Chips from a tenoning cutter leave its hood through a side wall and go to the workshop's extractor. This part connects the hood to the hose.

- Datum: the centre of a round 95 mm opening in an upright flange plate, to which this part is joined for good.
- The plate is mild steel, 130 mm square and 3 mm thick, with a screw in each corner, 108 mm apart.
- The hose fits over 100 mm and needs at least 70 mm to grip (assumed).
- The fan cowl of a motor stands in the hose's way. Its top is 140 mm across and lies 33 mm below the datum; its axis is 242 mm out from the plate and 81 mm to the side.
- Air flow is about 600 m³/h (estimate), with wood chips.
- 120 a year.

A level spout would send the hose into the motor: a 100 mm tube reaches 50 mm below its axis, and the cowl's top is only 33 mm below. So the spout rises at 25 degrees and carries the hose over it.

It is a piece of steel tube, 100 mm outside with a 2 mm wall, sawn square at the hose end and at a 25 degree mitre at the root. Two cuts make the whole part, and S235 welds to the plate.

The length is 102 mm along the axis. The mitre shortens the upper side to 79 mm, which still gives the hose its 70 mm.

The bore is 96 mm, slightly more than the opening, so the whole wall lands on the plate and no edge faces the chips. The air moves at 600 / 3600 / 0.0072 = 23 m/s, fast enough to carry chips along.

The part in FreeCAD (millimetres):

```python
"""Dust spout.

The origin is the datum. z runs along the tube toward the hose, which is 25 degrees above level once fitted; +y is the upper side.
"""

import FreeCAD as App
import Part
from FreeCAD import Vector

THIN_SHEET = 2
SPOUT_D = 100
SPOUT_L = 102
SPOUT_RISE = 25


def make_dust_spout():
    # takes a 100 extraction hose
    base = Vector(0, 0, -SPOUT_D / 2)
    length = SPOUT_L + SPOUT_D / 2
    spout = Part.makeCylinder(SPOUT_D / 2, length, base)
    spout = spout.cut(Part.makeCylinder(SPOUT_D / 2 - THIN_SHEET, length, base))

    # slanted lower end
    below = Part.makeBox(2 * SPOUT_D, 2 * SPOUT_D, SPOUT_D, Vector(-SPOUT_D, -SPOUT_D, -SPOUT_D))
    below.rotate(Vector(0, 0, 0), Vector(1, 0, 0), SPOUT_RISE)
    return spout.cut(below)


result = make_dust_spout()
Part.show(result)
```
